- One of two identical arms of a bicycle rim brake; the second is turned over on its own post at (0, 91) and crosses this one.
- Datum: pivot axis z, x away from the wheel's axle, y towards the other post. Each arm's crossing part keeps to its own side of z = 0.
- Post: 8.9 mm, with 16.4 mm between its shoulders.
- Tyre: 60 mm round, centre at (-5, 45).
- Pad: M6 stud along y, adjustable from x = -31 to -41. Its 12 mm swivel washers need flat faces 9 mm apart, centred on y = 0.
- Brake wire: 1.6 mm, pinched by an M5 screw, pulled towards (165, 45), 42 mm to either side of z = 0.
- Return spring: a 2 mm leg at (-7.9, 0), from either end.
- Load: 360 N on the pad; a grab can triple it.
- Outdoors.
- 40,000 a year.

The arm has to reach over the tyre, so it curves: a limb 17 x 7.6 mm arcs from the hub to a tip at (60, 90). It crosses the wheel's middle about 16 mm above the tyre's crest. It lies wholly on one side of z = 0, so two identical arms pass each other.

From that tip the wire acts about 100 mm from the pivot and the pad 35 mm, so 360 N needs only 126 N of wire pull. Bending in both directions comes to about 75 MPa in the limb. A tripled grab gives some 220 MPa, still under the yield of 6061-T6.

I forge it for grain along the curve, with 3.5° of draft. The pad's tab is left thick and milled to 9 mm, with a 7 mm slot for the stud. The hub is 20 mm across, 16 mm long and reamed to 9 mm. The spring hole goes right through, so it serves whichever way up the arm is fitted. A milled groove keeps the wire under its washer. The arm is anodised.

The part in CadQuery (millimetres):

```python
"""Brake arm."""

from math import hypot, radians, tan
import cadquery as cq

FORGE_DRAFT = 3.5
PIVOT_D = 9
HUB_D = 20
HUB_L = 16
LIMB_W, LIMB_T, LIMB_KNEE, LIMB_TIP, TAB_T, TAB_L, PAD_SEAT_FROM = 17, 7.6, (39, 27), (60, 90), 9, 48, 24
PAD_SLOT = (31, 41)
PAD_SLOT_W = 7
WIRE_ANGLE = 155
WIRE_OFF = 3.8
WIRE_GROOVE = (2, 1.2)
COIL_R = 7.25
COIL_WIRE = 2
COIL_BEND = 3.2
COIL_HOLE = (-hypot(COIL_R, COIL_BEND), 0)


def drafted(plan, parting, low, high, draft):
    """The plan, raised and sunk from the parting with draft."""
    base = cq.Workplane(origin=(0, 0, parting)).placeSketch(plan)
    raised = base.extrude(high - parting, combine=False, taper=draft)
    sunk = base.extrude(low - parting, combine=False, taper=draft)
    return raised.union(sunk)


def bow(line, wide, high, draft):
    """A bar along the arc through three points, with round ends and edges, drafted from z = 0."""
    path = cq.Workplane().moveTo(*line[0]).threePointArc(*line[1:])
    arc, lean = path.val(), wide / 2 - high / 2 * tan(radians(draft))
    up = cq.Vector(0, 0, 1)
    # both planes face into the bar
    start, end = (
        cq.Plane(origin=arc.positionAt(t), xDir=up.cross(inward), normal=inward)
        for t, inward in ((0, arc.tangentAt(0)), (1, arc.tangentAt(1) * -1))
    )
    section = (
        cq.Sketch()
        .polygon([
            (-wide / 2, 0), (-lean, -high / 2), (lean, -high / 2),
            (wide / 2, 0), (lean, high / 2), (-lean, high / 2), (-wide / 2, 0),
        ])
        .vertices(">Y or <Y")
        .fillet(1.8)
        .reset()
    )
    half = section.copy().push([(wide / 2, 0)]).rect(wide, 2 * high, mode="i").reset()
    body = cq.Workplane(start).placeSketch(section).sweep(path)
    for plane in (start, end):
        body = body.union(cq.Workplane(plane).placeSketch(half).revolve(180, (0, 0), (0, 1)))
    return body


LIMB_Z = HUB_L / 2 - LIMB_T / 2  # the arms cross either side of z = 0


def brake_arm_forging():
    tab = cq.Sketch().push([(-TAB_L / 2, 0)]).rect(TAB_L, TAB_T + 3.5).reset().vertices().fillet(3).reset()
    hub = cq.Sketch().circle(HUB_D / 2)
    return (
        drafted(hub, LIMB_Z, -HUB_L / 2, HUB_L / 2, FORGE_DRAFT)
        .union(drafted(tab, LIMB_Z, 0.5 - HUB_L / 2, HUB_L / 2 - 0.5, FORGE_DRAFT))
        .union(bow([(2, 1), LIMB_KNEE, LIMB_TIP], LIMB_W, LIMB_T, FORGE_DRAFT).translate((0, 0, LIMB_Z)))
    )


arm = brake_arm_forging()
for at, d in (((0, 0), PIVOT_D), (COIL_HOLE, COIL_WIRE + 0.4), (LIMB_TIP, 5)):  # pivot, spring leg, M5 pinch screw
    arm = arm.cut(cq.Workplane(origin=(*at, HUB_L / 2)).circle(d / 2).extrude(-HUB_L))

pad_slot = (
    cq.Workplane("XZ")
    .center(-sum(PAD_SLOT) / 2, 0)
    .slot2D(PAD_SLOT[1] - PAD_SLOT[0] + PAD_SLOT_W, PAD_SLOT_W)
    .extrude(TAB_T, both=True)
)
pad_seats = (
    cq.Workplane()
    .pushPoints([(-PAD_SEAT_FROM - TAB_L / 2, side * (TAB_T / 2 + 2)) for side in (1, -1)])
    .box(TAB_L, 4, HUB_L)
)
wire_groove = (
    cq.Workplane(origin=(*LIMB_TIP, HUB_L / 2))
    .transformed(rotate=(0, 0, WIRE_ANGLE))
    .center(0, -WIRE_OFF)
    .rect(1.4 * LIMB_W, WIRE_GROOVE[0])
    .extrude(-WIRE_GROOVE[1])
)

result = arm.cut(pad_slot).cut(pad_seats).cut(wire_groove)
```
